On each side of a tracked load carrier one beam holds the lower wheels in line, in mud and stones; 200 are needed a year. Taking the beam's mid-length at axle height as datum, four cross axles of 25 mm pass through it at 142.5 and 427.5 mm to front and rear, two 40 mm square steel struts come down onto it 275 mm to front and rear, and the wheels' hubs leave 69 mm between them, with the belt's guide horns 57 mm below the axles. When one end of the track rides up on a stone, a single end axle takes 4.7 kN.

The stone case decides the section. The end axle overhangs its strut by 152.5 mm, so 4.7 kN gives 0.72 kN m. A 40 × 40 × 2 mm square tube has a modulus of about 3.5 cm³, which makes 207 MPa; S355 carries that, and S235 would be left with hardly any margin.

The tube matches the struts' width for welding. It leaves 14.5 mm to the hubs on either side, and 37 mm above the guide horns, for mud to fall through.

It is sawn square to 925 mm, so 22.5 mm of metal remains between the end holes and the tube's ends. The four 25 mm holes go through both side walls at mid-height, where bending stress is least. The axles are held in both walls, which keeps them square to the track.

The part in build123d (millimetres):

```python
"""Track rail, drawn upright: Z runs along the beam from its mid-length, and the axles lie along X."""

from build123d import *

TUBE_WALL = 1.5
ROAD_MIDDLE = 685
ROAD_PITCH = 285
ROAD_YS = [ROAD_MIDDLE + (k - 1.5) * ROAD_PITCH for k in range(4)]
AXLE_D = 25
FRAME_WALL = 2
RAIL = 40
RAIL_L = 3 * ROAD_PITCH + 70


def holes(plane, d, spots):
    with BuildSketch(plane) as circles:
        with Locations(*spots):
            Circle(d / 2)
    return circles.sketch


def box_tube(w, h, wall=TUBE_WALL):
    with BuildSketch() as section:
        RectangleRounded(w, h, 2 * wall)
        RectangleRounded(w - 2 * wall, h - 2 * wall, wall, mode=Mode.SUBTRACT)
    return section.sketch


with BuildPart() as rail:
    extrude(box_tube(RAIL, RAIL, FRAME_WALL), RAIL_L / 2, both=True)
    extrude(holes(Plane.YZ, AXLE_D, [(0, y - ROAD_MIDDLE) for y in ROAD_YS]), RAIL, both=True, mode=Mode.SUBTRACT)

result = rail.part
```
